- Holds three AAA cells (10.5 x 44.5) side by side, alternating, in a toy; parents lift it out to change them.
- Datum: on the middle cell's axis, 1.7 above its centre; y to the back, z up.
- Bay: at least 35.4 wide, y −5.4 to 7.9, z −25.4 to 25.5. A rib on its back wall, up to 1.6 wide, stands at x 5.4 from z −1.5 up and reaches in to y 5.5. It must stop a holder put in upside down.
- Two sprung contacts, 4.8 wide, press on the back at x ±10.8, z about −2, with about 1 N.
- Two brass terminals, 6.6 x 0.3, run along the back at x ±10.8 from opposite ends to 4.7 past the middle: x 10.8 from the top, x −10.8 from the bottom. Each has a leg at its end and a second one, 4 wide, on its outer edge 3 from its tip. The one at x −10.8 goes in from behind with its cell's spring, 5.5 across, soldered on.
- Two brass links inside the ends, each with a 3 mm tab: top x −5.4, bottom x 5.4.
- Each cell has a spring, 3.4 long when fitted, pushing with about 3 N.
- Outside the toy, a coin must not short it.
- Opened, its lower end stands about 5 mm out.
- 200,000 a year.

A coin lying on the back must not touch both terminals. Each terminal therefore has its own channel, 1.1 mm deep, which leaves 0.8 mm of plastic standing above the strip. The channels run on 3 mm past the strips' tips, so the flanks of the sprung contacts clear the plastic once the holder is home. On the way in, the contact at x −10.8 slides along a track, 5.8 mm wide, from the top end until it meets its strip.

The piece is an ABS tray, injection moulded on a core that forms the cell room: 32.2 wide for cells on a 10.8 mm pitch, and 48.3 long for cell, spring and strips. The end walls are about 1.1 mm and the floor under the channels is 1.2 mm. Outside it measures 34.8 x 12.7 x 50.7, so it slides freely in the bay.

A 1.9 mm groove at x 5.4 lets the bay's rib pass. Upside down, the groove is on the other side and the holder stops. Slots through the floor take the brass legs and tabs, which are then staked or folded over. Two small grooves on each side of the lower end give fingers a grip.

Without polarity marks a parent could easily put a cell in backwards, as nothing in the tray's shape stops it; the other two can then charge it until it leaks. The floor therefore has a + and a − near the ends of each cell's place, with the + at the top for the outer cells and at the bottom for the middle one, and "AAA 1.5 V" in the middle. The + is 4 mm high and the letters are about 3.5 mm. All are sunk 0.3 mm, since the cells leave no room for raised ones, and 0.9 mm of floor remains where a channel runs behind them. A spring can stretch 6 mm past its fitted length before it hides a −.

The model, in CadQuery:

```python
"""Cell carrier. A tray for three IEC LR03 cells, with grooves for the fingers at its lower end.

The origin lies 18.2 in front of the brief's datum, so y here is the brief's y + 18.2; x and z are the same.
"""

import math
import cadquery as cq

DRAFT = 0.6
BACK = cq.Vector(0, 1, 0)
SIDES = (1, -1)
CELL_LONG = 44.3
CELL_PITCH = 10.8
CELL_SPRING = 3.4
CELL_SPRING_D = 5.5
STRIP = 0.3
STRIP_BEND = 0.6
TAB_WIDE = 6.6
TERMINAL_LEGS = (28, 9.4)
CHANNEL_RUN_OUT = 3  # a terminal's channel runs on past its tip, so that the bay contact's flank clears the carrier
ANCHOR_AT, ANCHOR_WIDE, ANCHOR_LEGS = 3, 4, (0.3, 2.2)
LINK_TAB = 3
CARRIER_X = 17.4
CARRIER_Y = (13, 24.6)
CARRIER_WALL = 1.2
KEY_X = CELL_PITCH / 2
CARRIER_BACK = CARRIER_Y[1] + 1.1  # stands 0.8 above the terminals, so that no coin or pin can bridge them
CARRIER_HALF = (CELL_LONG + CELL_SPRING) / 2 + STRIP + CARRIER_WALL
CONTACT_WIDE = 4.8
CELLS = ((CELL_PITCH, 1), (0, -1), (-CELL_PITCH, 1))  # x, and the way that the plus pole points
MARK_DEEP, POLE_MARK, POLE_LINE, POLE_Z, LETTER_LINE = 0.3, 4, 0.8, 14, 0.4  # the poles' marks stand well short of the springs, which would hide them
# "AAA" over "1.5 V", as lines through points (x, z), so that no font is needed
LETTERS = (*[((x - 0.7, 1), (x, 4), (x + 0.7, 1)) for x in (-2.2, 0, 2.2)], *[((x - 0.3, 1.9), (x + 0.3, 1.9)) for x in (-2.2, 0, 2.2)],
           ((-2.95, -1.5), (-2.5, -1), (-2.5, -4)), ((-1.8, -4), (-1.8, -4)),
           ((-0.1, -1), (-1.1, -1), (-1.1, -2.3), (-0.1, -2.3), (-0.1, -4), (-1.1, -4)), ((1.2, -1), (1.9, -4), (2.6, -1)))


def slope(angle):
    return math.tan(math.radians(angle))


def post(tip, way, long, d):
    """A boss or a hole, d across at its tip, that widens along way."""
    return cq.Solid.makeCone(d / 2, d / 2 + long * slope(DRAFT), long, cq.Vector(*tip), way)


def blade(tip, long, wide, high):
    """A rib or a slot, wide x high at its tip, that widens towards the cells' side (-y)."""
    x, y, z = tip
    grow = long * slope(DRAFT)
    return (
        cq.Workplane("ZX", origin=(x, y - long, z))
        .rect(high + 2 * grow, wide + 2 * grow)
        .extrude(long, taper=DRAFT)
    )


def bar(x, y, z):
    """The box between three pairs of limits."""
    size = [abs(b - a) for a, b in (x, y, z)]
    return cq.Workplane("XY").box(*size, centered=False).translate((min(x), min(y), min(z)))


def carrier_windows():
    """Each terminal and link lies in a channel of its own in the carrier's back; slots take their legs through the floor, and are eased outside for the bends."""
    z, back = CARRIER_HALF - CARRIER_WALL, CARRIER_Y[1]
    tip = z - STRIP - STRIP_BEND - TERMINAL_LEGS[0]
    anchor, out = (tip + ANCHOR_AT - ANCHOR_WIDE / 2, tip + ANCHOR_AT + ANCHOR_WIDE / 2), CELL_PITCH + TAB_WIDE / 2 + ANCHOR_LEGS[0] + STRIP_BEND + STRIP
    about = lambda x, wide: (x - wide / 2, x + wide / 2)
    cut = lambda side, xs, zs, deep: bar([side * x for x in xs], (back - deep, CARRIER_BACK), [side * z for z in zs])
    terminal, link = about(CELL_PITCH, TAB_WIDE), -CELL_PITCH / 2
    cuts = [(about(CELL_PITCH, TAB_WIDE + 0.2), (tip - CHANNEL_RUN_OUT, CARRIER_HALF), 0), (terminal, (z, z - STRIP - 0.05), CARRIER_WALL), (terminal, (z, z - 1.2), STRIP_BEND),
            ((terminal[1], out), anchor, 0), ((out - STRIP - 0.05, out), anchor, CARRIER_WALL), ((out - 1.2, out), anchor, STRIP_BEND),
            (about(link, LINK_TAB), (z, z - STRIP - 0.05), CARRIER_WALL), (about(link, LINK_TAB + 0.2), (z, z - 2.4), STRIP - 0.02)]
    spring_window = cut(-1, about(CELL_PITCH, CELL_SPRING_D + 0.3), (z, z - STRIP - CELL_SPRING - 0.2), CARRIER_WALL)
    contact_track = cut(1, about(-CELL_PITCH, CONTACT_WIDE + 1), (0, CARRIER_HALF), 0)
    return [*[cut(side, *sizes) for side in SIDES for sizes in cuts], spring_window, contact_track]


def key_groove():
    return bar((KEY_X - 0.95, KEY_X + 0.95), (CARRIER_Y[1] - 1.4, CARRIER_BACK), (-15, CARRIER_HALF + 1))


def stroke(a, b, wide):
    """A line from a to b (x, z), sunk in the floor from the cells' side."""
    middle = cq.Vector((a[0] + b[0]) / 2, CARRIER_Y[1] - CARRIER_WALL + MARK_DEEP, (a[1] + b[1]) / 2)
    line = blade(middle.toTuple(), MARK_DEEP + 0.2, math.dist(a, b) + wide, wide)
    angle = math.degrees(math.atan2(b[1] - a[1], b[0] - a[0]))
    return line.rotate(middle.toTuple(), (middle - BACK).toTuple(), angle)


def cell_marks():
    """A + and a - near the ends of each cell's place, and the cells' size and voltage in the middle, all read from the open side."""
    reach = (POLE_MARK - POLE_LINE) / 2
    marks = [stroke(a, b, LETTER_LINE) for line in LETTERS for a, b in zip(line, line[1:])]
    for x, way in CELLS:
        marks += [stroke((x - reach, z), (x + reach, z), POLE_LINE) for z in (POLE_Z, -POLE_Z)]
        marks.append(stroke((x, way * POLE_Z - reach), (x, way * POLE_Z + reach), POLE_LINE))
    return marks


deep = CARRIER_BACK - CARRIER_Y[0]
floor, room = CARRIER_Y[1] - CARRIER_WALL, CARRIER_HALF - CARRIER_WALL
carrier = (
    blade((0, CARRIER_BACK, 0), deep, 2 * CARRIER_X - 0.3, 2 * CARRIER_HALF - 0.3)
    .cut(blade((0, floor, 0), deep, 2 * CELL_PITCH + 10.6, 2 * room))
    .union(bar((KEY_X - 1.85, KEY_X + 1.85), (floor - 1.3, floor), (-16.5, room + 0.2)))
    .union(bar((-KEY_X - 0.6, -KEY_X + 0.6), (floor - 1.3, floor), (-16.5, 16.5)))
)
finger_grooves = [post((side * (CARRIER_X + 0.3), CARRIER_Y[0], z - CARRIER_HALF), BACK, deep, 1.1) for side in SIDES for z in (2, 4)]
for tool in (key_groove(), *carrier_windows(), *cell_marks(), *finger_grooves):
    carrier = carrier.cut(tool)

result = carrier
```
